A robot's lift has two horizontal shafts that swing through 60° and carry welded levers, and this part is the body of each. It turns between two chassis ribs with 420 mm between their faces, on fixed 25 mm pins that reach in from both ends; the bushes on those pins are 32 mm outside and 25 mm long, including a 4 mm flange that runs against the rib. Levers stand 186 mm to each side of the middle and 140 mm to one side; on the front shaft a driving lever, 38 mm from the middle on that same side, brings in 7.9 kN at a 60 mm radius.

The load is bending first and torsion second, which suits a tube; S355 precision tube also takes the levers' welds. It is sawn to 411 mm. With two 4 mm bush flanges that leaves 0.5 mm of play at each rib.

I chose 42 mm outside and 30 mm inside. Taken as a beam on the two ribs, 7.9 kN at 172 and 248 mm from them gives 800 N m, and 800,000 / 5,380 mm³ = 149 MPa, under half of yield. The levers at 186 mm stand only 24 mm from the ribs and add little.

The 30 mm bore needs only 1 mm more per side to seat the 32 mm bushes, so hardly any material is cut. Each seat is 25 mm deep with a lead-in. The seats are roughed first and bored to size once the levers are on, because the welds pull the tube.

CAD program (CadQuery, mm):

```python
"""Cross tube."""

import cadquery as cq

LEAD_IN = 0.5
END_PLAY = 0.5
RIB_X = 210
BUSH_OD = 32
BUSH_L = 25
BUSH_LIP = 4
TUBE_D = 42
TUBE_BORE = 30
TUBE_L = 2 * (RIB_X - BUSH_LIP - END_PLAY)


def turned(profile):
    """A solid of revolution about z through the points (radius, z)."""
    return cq.Workplane("XZ").polyline(profile).close().revolve(360, (0, 0, 0), (0, 1, 0))


def fitted_bore(d, depth):
    """A reamed or bored hole from z = 0 up to depth, with a lead-in at its top."""
    return turned([(0, 0), (d / 2, 0), (d / 2, depth - LEAD_IN), (d / 2 + LEAD_IN, depth), (0, depth)])


bush_bore = fitted_bore(BUSH_OD, BUSH_L).translate((0, 0, TUBE_L / 2 - BUSH_L))

result = (
    cq.Workplane("XY")
    .circle(TUBE_D / 2)
    .extrude(TUBE_L / 2, both=True)
    .faces("<Z or >Z")
    .edges()
    .chamfer(LEAD_IN)
    .faces(">Z")
    .workplane()
    .hole(TUBE_BORE)
    .cut(bush_bore)
    .cut(bush_bore.mirror("XY"))
)
```
